Between gear and motor in three wrist joints of a robot, this part carries the motor shaft's front bearing (20 x 27 x 4 mm) and keeps the gear's grease out of the motor with a 20 x 25 x 3 mm shaft seal. Its datum is the end face of the gear's fixed ring, 36 to 38 mm in diameter, and heights count toward the motor: the housing's 38.01 mm bore runs from -2 to +4, the gear's turning parts end at -2, the bearing lies from +2.5 to +6.5, and from +5 the winding leaves a 32 mm opening. A spring pushes shaft and bearing toward the gear with 50 N; when the motor brakes at the joint's peak of 28 Nm, the gear pushes them back with about 40 N. We need 3,000 a year.

Bearing, seal and housing bore must share one axis, so this is a turned 6061 ring with both seats and the rim cut in one clamping. Its 37.98 mm rim fits the bore with 0.03 mm of play and rests on the gear ring's face. The spring's 50 N arrives through the bearing and exceeds the gear's thrust by about 10 N, which keeps it there, so it needs no screws.

The seal lies right in front of the bearing, in a nose that dips 1.5 mm into the gear ring and stays 0.5 mm off the turning parts. Toward the motor a 31 mm hub carries the bearing into the winding's opening, again with 0.5 mm to spare. That overlap shortens the joint.

Grease could also creep round the outside. A groove 1.4 mm wide and 0.8 mm deep in the rim takes a 1 mm O-ring, squeezed by about 20%.

CAD program (CadQuery, mm):

```python
"""Small front plate.

z counts from the joint's output seam toward the motor: the brief's datum, the end face of the gear's fixed ring, lies at z = 31.
"""

import math
import cadquery as cq

LEAD_IN = 0.5             # chamfer at bores, spigots and shaft ends
EDGE = 0.3                # chamfer at thin rims
PILOT_PLAY = 0.02         # off the diameter of the rim
RACE_GRIP = 0.005         # onto the radius of a shaft under a bearing, and of the bore in which a bearing floats
O_GROOVE = (1.4, 0.8)
SEAL_STOP = 0.8
GEAR_SCREW = 3


class Size:
    """One size of joint. Its z runs from the seam toward the cap, its x toward the port."""

    def __init__(self, lip_end, roller, nut, rigid_width, pilot, pilot_length, web, shaft_seal, front_bearing):
        self.pilot, self.shaft_seal, self.front_bearing = pilot, shaft_seal, front_bearing
        self.nut_z = lip_end + 0.5
        self.roller_z = self.nut_z + nut
        self.roller_end = self.roller_z + roller[2]
        self.sleeve_end = self.roller_end + nut
        self.gear_z = self.sleeve_end + 0.5 + GEAR_SCREW     # face of the rigid ring
        self.web_z = self.gear_z + rigid_width
        self.web_back = self.web_z + web
        self.plate_z = self.web_z + pilot_length
        self.plate_nose = self.web_z + 0.5
        self.plate_groove = self.plate_z + 1.1
        self.shaft_seal_z = self.plate_nose + SEAL_STOP
        self.front_bearing_z = self.shaft_seal_z + shaft_seal[2] + 0.2
        self.collar_z = self.front_bearing_z + front_bearing[2]


SMALL = Size(
    lip_end=7, roller=(50, 61, 5), nut=3.5,
    rigid_width=6, pilot=19, pilot_length=2, web=6,
    shaft_seal=(20, 25, 3), front_bearing=(20, 27, 4))


def chamfered(corners):
    """Corners (r, z) or (r, z, chamfer) as plain points."""
    points = []
    for k, (r, z, *chamfer) in enumerate(corners):
        for other in (corners[k - 1], corners[(k + 1) % len(corners)]) if chamfer else ():
            share = chamfer[0] / math.dist((r, z), other[:2])
            points.append((r + (other[0] - r) * share, z + (other[1] - z) * share))
        points += [] if chamfer else [(r, z)]
    return points


def front_plate_outside(size):
    """From the motor's side: the bearing's hub, the rim that the housing's pilot centres, and the seal's nose."""
    hub, rim, nose = size.front_bearing[1] / 2 + 2, size.pilot - PILOT_PLAY / 2, size.shaft_seal[1] / 2 + 2
    return [(hub, size.collar_z, EDGE), (hub, size.web_back), (rim, size.web_back, EDGE), (rim, size.plate_z), (nose, size.plate_z), (nose, size.plate_nose, EDGE)]


def front_plate_inside(size):
    bearing, seal = size.front_bearing[1] / 2 + RACE_GRIP, size.shaft_seal[1] / 2
    return [(bearing, size.collar_z, LEAD_IN), (bearing, size.front_bearing_z), (seal, size.front_bearing_z, 0.2), (seal, size.shaft_seal_z),
            (seal - 1, size.shaft_seal_z), (seal - 1, size.plate_nose)]


size = SMALL

width, depth = O_GROOVE
groove = (
    cq.Workplane("XY", origin=(0, 0, size.plate_groove))
    .circle(size.pilot)
    .circle(size.pilot - depth)
    .extrude(width)
)
plate = (
    cq.Workplane("XZ")
    .polyline(chamfered(front_plate_outside(size) + front_plate_inside(size)[::-1]))
    .close()
    .revolve(360, (0, 0), (0, 1))
    .cut(groove)
)

result = plate
```
